- Houses a driver board and camera behind a moving plate, and guides their cables.
- Datum: the plate's middle on its back; y across, z up, x away (mm).
- Motors above and below leave z ±26 free. Their leads hang at y ±30.8, x 18.5, down to z ±19, and end in fitted plugs of 5.2 x 8.3.
- Board: 54 x 46, corners bevelled by 8 for the motors' leads, parts toward the plate, back face at x 21.6, M3 screws at (0, -19.5) and (-4, 19.5).
- Plate: M3 threads at (3.5, ±30.5), 2.4 holes at (-1.8, ±30.5), a 9 hole for the camera's lens at (0, 0).
- A 3.4 supply cable arrives at y 72 and the cross motor's 1.6 lead at y 67.5. Both must stay clear of pinions at y 44 to 53. The lift motor's 1.6 lead comes from below at y 9.3. Both thin leads have their plugs on.
- Depth: up to 39.
- 20 a year.

The motors set the outline: 60 wide and 51.5 high, which leaves 0.25 to each motor above and below. At 29 deep it takes the board on two bosses from its rear wall, with M3 inserts. The side toward the plate is open, so the camera sees out.

An arm, bosses and many openings on thin walls suit PA12 powder printing, with 1.5 mm walls and no mould to pay for.

Slots behind each motor's leads join windows of 6.4 x 12.8 in the top and bottom walls, and the plugs pass through with their wires on. The arm runs out to y 72, past the pinions. Its channel, 3.8 wide, takes the supply cable and the thin lead, with seats for two cable ties. The slots for both thin leads are open to the rim, so they too go in with plugs fitted.

Two ears with a peg each locate the box, and two screws from behind hold it.

CAD program (CadQuery, mm):

```python
"""Box. Open toward the moving plate at z = 0. Here x runs across, y up and z away from the plate: the brief's y, z and x."""

import cadquery as cq

SHEET = 5
PLATE_H = 150
CARRIAGE_X = 30  # front face of the moving plate
CARRIAGE_BACK = CARRIAGE_X + SHEET
M3_CLEAR = 3.4
M3_INSERT = 4
LEAD_IN = 0.3
PEG_D = 2.2  # the sintered pieces stand in the plates on pegs
PEG_L = 2.5
MODULE = 1
PINION_TEETH = 36
PINION_SHIFT = 0.5
RACK_H = 6.5
PITCH_R = MODULE * PINION_TEETH / 2
AXIS_X = 53.5
AXIS_Z = PLATE_H / 2 - (RACK_H - MODULE) - PITCH_R - MODULE * PINION_SHIFT  # from the plates' middle
SHAFT_OFFSET = 8
HOOD_OUT = 17
WIRE_D = 1.5
WIRE_L = 7
LEAD_Z = AXIS_Z - SHAFT_OFFSET - HOOD_OUT - WIRE_L + WIRE_D  # where the leads turn into the box
BOX_D = 29
BOX_W = 60
BOX_H = 2 * (AXIS_Z - SHAFT_OFFSET - HOOD_OUT) - 0.5  # passes between the motors' hoods
BOX_WALL = 1.5
BOX_EAR = (-4, 7.5, 8.5)  # screwed from behind: from, to and height
BOX_EAR_T = 2.5
BOX_SCREW = (3.5, 30.5)
BOX_PEG_Y = -1.8
BOX_BOSS_D = 7.5
LEAD_SLOT_W = 8.4  # behind each motor's leads
PLUG_WINDOW = (6.4, 12.8)  # under each hood and open to the lead slot: the plug, 5.2 by 8.3, passes with its leads
PLUG_LANE_Y = 17.6
ARM = (72, 7, 1.3, 8)  # carries the supply cable and the cross motor's lead clear of the far pinions: end, width, from and to behind the plate
ARM_TIES = (37, 63)
TIE_W = 3
BOARD_X = 56.6
BOARD_HOLES = [(0, -19.5), (4, 19.5)]  # as all places on the board: seen from its parts' side
STAGE_SOCKETS = [(-9.3, -20), (9.3, -20)]  # lift, cross
CABLE_D = 3.4
CABLE_SLOT = 3.8
STAGE_LEAD_SLOT = 2  # open to the box's rim, so the leads go in with their plugs on
STAGE_LEAD_X = 38.5
EYE_Y = 67.5  # where the cross motor's lead comes up to the arm
BOX_HOLES = [(BOX_SCREW[0], level * BOX_SCREW[1]) for level in (-1, 1)]
BOX_PEGS = [(BOX_PEG_Y, z) for y, z in BOX_HOLES]
BOARD_SCREWS = [(-x, z) for x, z in BOARD_HOLES]


def block(xs, ys, zs):
    """A box between two values on each axis."""
    size = [b - a for a, b in (xs, ys, zs)]
    return cq.Workplane("XY").box(*size, centered=False).translate((xs[0], ys[0], zs[0]))


floor, board, leads = BOX_D - BOX_WALL, BOARD_X - CARRIAGE_BACK, AXIS_X - CARRIAGE_BACK
end, width, inner, outer = ARM

pegs = (
    cq.Workplane("XY")
    .pushPoints(BOX_PEGS)
    .circle(PEG_D / 2)
    .extrude(-PEG_L)
    .faces("<Z")
    .edges()
    .chamfer(LEAD_IN)
)
bosses = (
    cq.Workplane("XY", origin=(0, 0, board))
    .pushPoints(BOARD_SCREWS)
    .circle(BOX_BOSS_D / 2)
    .extrude(floor - board)
)
inserts = (
    cq.Workplane("XY", origin=(0, 0, board))
    .pushPoints(BOARD_SCREWS)
    .circle(M3_INSERT / 2)
    .extrude(floor - board)
)
screw_holes = cq.Workplane("XY").pushPoints(BOX_HOLES).circle(M3_CLEAR / 2).extrude(BOX_EAR_T)

slot_plane = cq.Workplane("XY", origin=(0, 0, leads + LEAD_SLOT_W / 2))
lead_slots = (
    slot_plane.rarray(BOX_W, BOX_H, 2, 2)
    .rect(BOX_W - 2 * PLUG_LANE_Y, BOX_H - 2 * (LEAD_Z - WIRE_D))
    .extrude(-LEAD_SLOT_W)
)
plug_windows = (
    cq.Workplane("XY", origin=(0, 0, leads + LEAD_SLOT_W / 2))
    .rarray(2 * PLUG_LANE_Y, BOX_H, 2, 2)
    .rect(PLUG_WINDOW[0], 2 * BOX_WALL)
    .extrude(-PLUG_WINDOW[1])
)

box = (
    cq.Workplane("XY")
    .box(BOX_W, BOX_H, BOX_D, centered=(True, True, False))
    .union(block(BOX_EAR[:2], (-BOX_H / 2 - BOX_EAR[2], BOX_H / 2 + BOX_EAR[2]), (0, BOX_EAR_T)))
    .union(block((0, end), (-width / 2, width / 2), (inner, outer)))
    .cut(cq.Workplane("XY").rect(BOX_W - 2 * BOX_WALL, BOX_H - 2 * BOX_WALL).extrude(floor))
    .cut(screw_holes)
    .union(pegs)
    .union(bosses)
    .cut(inserts)
    .cut(lead_slots)
    .cut(plug_windows)
    .cut(block((BOX_W / 2 - BOX_WALL, end), (-CABLE_SLOT / 2, CABLE_SLOT / 2), (0, outer - BOX_WALL)))  # the arm's channel
)
for spot, depth in (
    ((EYE_Y, -width / 2), outer - BOX_WALL - CABLE_D),
    ((-STAGE_SOCKETS[0][0], -BOX_H / 2), STAGE_LEAD_X - CARRIAGE_BACK + STAGE_LEAD_SLOT / 2),
):
    box = box.cut(cq.Workplane("XY").center(*spot).rect(STAGE_LEAD_SLOT, width).extrude(depth))  # for the cross motor's lead, and the lift motor's
box = box.cut(
    cq.Workplane("XY").pushPoints([(y, 0) for y in ARM_TIES]).rect(TIE_W, width).extrude(inner + 1)
)  # seats for two cable ties

result = box
```
